This piece carries the current in an insulated link between two neighbouring rail-mounted devices. Datum: the insulating cover's lower edge (z), mid-length (x) and mid-thickness (y, negative towards the devices). Sizes in mm.

- Terminals: M6 screws at x ±8.9, y -12.1, slackened but not removed, then tightened to 2.5 to 4 N m. Each takes a fork 12 wide and 1.5 thick, underside at z 1. The space ends at y -19.1.
- Cover: roof at z 12.9. Ribs from z 5 to the roof leave 31.32 by 1.42, and each should be crushed by 0.04. The front wall, y -2.1 to -1, starts at z 2.8, its inner edge chamfered 0.4. A plastic lip, outer radius 4 and 1.1 thick, is formed under the rear corner after fitting.
- Duty: 80 A continuous, losing at most 0.5 W; 15 kA for 10 ms. Indoors.

We need 200,000 a year.

Terminals and ribs both call for 1.5 mm stock, so one strip of ETP copper serves throughout, blanked and bent in a progressive die.

An upright spine fills the cover and two forks bend out under its front wall. The inner radius of 1.2 mm clears the wall's chamfered edge by about 0.1 mm. The 5.8 mm gap between the forks ends halfway round the bend, which leaves the spine 10.7 mm in the flat: 16 mm², or 5 A/mm². Stopping the gap above the bend would leave 13.8 mm².

Small ears bring the spine to 31.4 mm, 0.04 mm into each end rib. They stop 3.2 mm above the bend.

The slots are 6.4 mm wide for the M6 shanks and 8.8 mm deep, so their bottoms stay 0.5 mm short of the shanks. Tips rounded to 0.75 mm widen each mouth to 7.9 mm and guide it on.

The part in CadQuery (millimetres):

```python
"""Conductor. An upright spine on y = 0, with two level forks that point to -y."""

from math import degrees
import cadquery as cq

LENGTH = 35
DEPTH = 19.5
HEIGHT = 14
COVER_T = 4.2
WALL = 1.1  # front, rear and roof
COPPER_T = 1.5
FORK_Z = 1  # the cover stands this far past the forks' underside
FORK_PITCH = 17.8
FORK_W = 12
SLOT_W = 6.4
SLOT_DEPTH = 8.8
TIP_R = 0.75
TIP_ROLL = 0.25  # the tips' edges, rolled by die and tumbler
BEND_R = 1.2
BEND_K = 0.38  # neutral fibre
SPINE_L = 31.4  # over the ears that locate it between the end walls
SPINE_H = 10.7  # in the flat, between the forks; gives 16 mm2
EAR_H = 6  # ends clear of the bend
SPINE_R = 0.75  # top corners and roots of the ears
ROOT_R = 1.2  # between the forks
SPINE_TOP = HEIGHT - WALL
GAP_W = FORK_PITCH - FORK_W
TIP_Y = COVER_T / 2 - DEPTH
BEND_Y, BEND_Z = -COPPER_T / 2 - BEND_R, FORK_Z + COPPER_T + BEND_R  # axis of the bend

# Bent strip
conductor = (
    cq.Workplane("YZ")
    .moveTo(TIP_Y, FORK_Z)
    .lineTo(BEND_Y, FORK_Z)
    .tangentArcPoint((COPPER_T / 2, BEND_Z), relative=False)
    .lineTo(COPPER_T / 2, SPINE_TOP)
    .lineTo(-COPPER_T / 2, SPINE_TOP)
    .lineTo(-COPPER_T / 2, BEND_Z)
    .tangentArcPoint((BEND_Y, FORK_Z + COPPER_T), relative=False)
    .lineTo(TIP_Y, FORK_Z + COPPER_T)
    .close()
    .extrude(SPINE_L / 2, both=True)
    .edges("|Y")
    .edges(">Z")
    .fillet(SPINE_R)
)

# Outer sides of the forks, up to the ears
side_z = SPINE_TOP - EAR_H - HEIGHT / 2
sides = (
    cq.Workplane("XZ")
    .pushPoints([(-FORK_PITCH, side_z), (FORK_PITCH, side_z)])
    .rect(GAP_W, HEIGHT)
    .extrude(DEPTH, both=True)
    .edges("|Y")
    .fillet(SPINE_R)
)
conductor = conductor.cut(sides)

# Gap between the forks; it ends square to the strip, halfway round the bend
tilt = degrees((SPINE_TOP - SPINE_H - BEND_Z) / (BEND_R + BEND_K * COPPER_T))
gap = (
    cq.Workplane("XZ", origin=(0, BEND_Y, BEND_Z))
    .center(0, -DEPTH / 2)
    .rect(GAP_W, DEPTH)
    .extrude(DEPTH, both=True)
    .edges("|Y")
    .fillet(ROOT_R)
    .rotate((0, BEND_Y, BEND_Z), (1, BEND_Y, BEND_Z), tilt)
)
conductor = conductor.cut(gap)

# Screw slots and eased tips
slots = (
    cq.Workplane("XY", origin=(0, 0, FORK_Z))
    .pushPoints([(-FORK_PITCH / 2, TIP_Y), (FORK_PITCH / 2, TIP_Y)])
    .slot2D(2 * SLOT_DEPTH, SLOT_W, 90)
    .extrude(COPPER_T)
)
conductor = conductor.cut(slots).edges("|Z").edges("<Y").fillet(TIP_R)

tip = cq.Workplane("YZ", origin=(0, TIP_Y, FORK_Z))
rolled = (
    tip.rect(COPPER_T, COPPER_T, centered=False)
    .extrude(LENGTH, both=True)
    .edges("|X")
    .fillet(TIP_ROLL)
)
corners = (
    tip.rect(TIP_ROLL, COPPER_T, centered=False)
    .extrude(LENGTH, both=True)
    .cut(rolled)
)
result = conductor.cut(corners)
```
